Two upright plates make each arm of a teaching quadcopter; please design that plate. Let s run outward along it, and take heights from the top face of the lower centre plate.

- Lower centre plate, 2 mm thick: slots 1.7 mm wide, from s = 26.4 to 30.3 and from 36.4 to 40.3.
- Top centre plate, underside at height 10: slot 4.7 × 1.7 mm centred on s = 38.5.
- Motor pad, 1.5 mm thick, underside at height 10: slot 3.2 × 1.7 mm at s = 112. A clamp bar with the same slot is drawn up against your lower edge there.

A knock on the guard puts 40 N on each plate, up or down, at s = 178, and must leave no bend. The propeller blows down past the arm. Cable ties must find a hold along it. During assembly the plate should stand by itself in the lower plate. 4,800 a year.

The load is vertical, so the metal stands on edge: 1.5 mm aluminium 7075-T6, laser-cut, tumbled and anodised. That also leaves the draught a narrow edge to pass.

The plate is 10 mm high at the root, and its lower edge rises in a straight line to leave 6.5 mm at s = 98. There the knock gives 40 × 80 / (1.5 × 6.5² / 6) = 303 MPa, against a yield of 503. At 5 mm it would be over 510 and bend.

The inner foot ends in a 1.2 mm toe that slides under the lower plate, so the arm stands unaided until the top plate comes on. The other foot and the tabs are 1.4 mm high, with small lead-ins.

Two long slots, 17 × 3 and 11 × 2 mm, take cable ties. They lie near mid-height, where bending stress is low.

The part in OpenSCAD (millimetres):

```openscad
// Arm plate. Lies flat: x is s, y the height over the lower plate.

$fn = 96;

PLATE = 1.5;
LOWER_T = 2.0;
TAB_HIGH = 1.4;
LEAD_IN = 0.4;
ARM_HIGH = 10.0;
ARM_ROOT = 26.5;
ARM_KNEE = 43.0;
ARM_NECK = 98.0;
ARM_END = 117.0;
ARM_TIP_HIGH = 6.5;
// in the top plate
ROOT_TAB = 4.5;
ROOT_TAB_AT = 38.5;
// in the lower plate; the inner foot's toe slides under it, so an arm plate stands by itself
ROOT_FOOT = 2.5;
ROOT_FEET_AT = [27.75, 37.75];
TOE = [1.2, 1.5];
TIP_TAB = 3.0;
TIP_TAB_AT = 112.0;
ARM_SLOTS = [[48.0, 5.5, 17.0, 3.0], [64.5, 6.3, 11.0, 2.0]]; // s, height, length, width
HOOK_PLAY = 0.15;

low = ARM_HIGH - ARM_TIP_HIGH;
toe_top = -LOWER_T - HOOK_PLAY;
heel = ARM_ROOT + ROOT_FOOT;
tip = ARM_ROOT - TOE[0];
sole = toe_top - TOE[1];

// Stands on the x axis, with a lead-in at both corners.
module tab(length, high) {
    polygon([
        [-length / 2, 0],
        [length / 2, 0],
        [length / 2, high - LEAD_IN],
        [length / 2 - LEAD_IN, high],
        [-length / 2 + LEAD_IN, high],
        [-length / 2, high - LEAD_IN]
    ]);
}

module slot(length, width) {
    hull()
        for (side = [-1, 1])
            translate([side * (length - width) / 2, 0])
                circle(d = width);
}

module outline() {
    polygon([
        [ARM_ROOT, 0],
        [ARM_KNEE, 0],
        [ARM_NECK, low],
        [ARM_END, low],
        [ARM_END, ARM_HIGH],
        [ARM_ROOT, ARM_HIGH]
    ]);
    polygon([
        [ARM_ROOT, 0],
        [ARM_ROOT, toe_top],
        [tip + LEAD_IN, toe_top],
        [tip, toe_top - LEAD_IN],
        [tip, sole],
        [heel - LEAD_IN, sole],
        [heel, sole + LEAD_IN],
        [heel, 0]
    ]);
    translate([ROOT_FEET_AT[1], 0]) rotate(180) tab(ROOT_FOOT, TAB_HIGH);
    translate([ROOT_TAB_AT, ARM_HIGH]) tab(ROOT_TAB, TAB_HIGH);
    translate([TIP_TAB_AT, low]) rotate(180) tab(TIP_TAB, TAB_HIGH);
    translate([TIP_TAB_AT, ARM_HIGH]) tab(TIP_TAB, TAB_HIGH);
}

linear_extrude(height = PLATE)
    difference() {
        outline();
        for (s = ARM_SLOTS)
            translate([s[0], s[1]])
                slot(s[2], s[3]);
    }
```
